A brass adjusting needle in a cast aluminium cap needs a thread to turn in and a stop that keeps it from being blown out. Datum: the cap's side face, depths inward. The needle has an M4.5x0.5 thread and, below it, a 5.9 mm collar that may rise to a depth of 6 mm. The collar runs in a 6 mm bore.

The needle can't pass through the thread from outside, so your part goes in with it. The cap will be bored to suit, up to 9 mm across. A pipe fitting's 20 mm washer is centred 13.6 mm away and may overlap your part. Seating the needle at 0.3 N m and a 20 bar peak together push outward with about 0.4 kN. Up to 80 °C, with vibration. Make 40,000 a year.

With 9 mm of room and a 4.5 mm thread, a plain threaded ring pressed into the cap is the smallest answer. It has no second thread to work loose and no clip groove in the aluminium.

It is turned from 303 stainless bar, drilled and tapped in one chucking. Stainless is stiff enough to grip well, doesn't rust, and runs against brass without galling.

The seat is 8 mm H7, which leaves a shoulder about 0.7 mm wide round the 6 mm bore's chamfer to press against. The ring is 8.04 mm, held to x7, so it is 0.019 to 0.049 mm tight. I estimate that the loosest pair still holds about 0.8 kN at 80 °C if pressed in dry; this is to be tested.

The ring is 5.8 mm long. Its inner face stops the collar at 6 mm, and its top lies 0.2 mm below the cap's face, clear of the washer. A small chamfer leads it into the seat.

The part in build123d (millimetres):

```python
"""Needle retainer."""

from build123d import *

EDGE = 0.5
RETAINER_D, RETAINER_L, RETAINER_TIGHT = 8, 6, 0.04
RETAINER_SUNK = 0.2  # clear of a fitting's washer
NEEDLE_THREAD = 4.5
RETAINER = [(RETAINER_D - EDGE / 2, -RETAINER_L), (RETAINER_D + RETAINER_TIGHT, EDGE - RETAINER_L), (RETAINER_D + RETAINER_TIGHT, -RETAINER_SUNK)]


def ring(section):
    """A closed section of (diameter, z), revolved."""
    with BuildPart() as body:
        with BuildSketch(Plane.XZ):
            with BuildLine():
                Polyline([(d / 2, z) for d, z in section], close=True)
            make_face()
        revolve(axis=Axis.Z)
    return body.part


def turned(contour):
    """All that lies between a contour and the axis."""
    return ring([(0, contour[0][1]), *contour, (0, contour[-1][1])])


with BuildPart() as retainer:
    add(turned(RETAINER))
    Hole(NEEDLE_THREAD / 2)

result = retainer.part
```
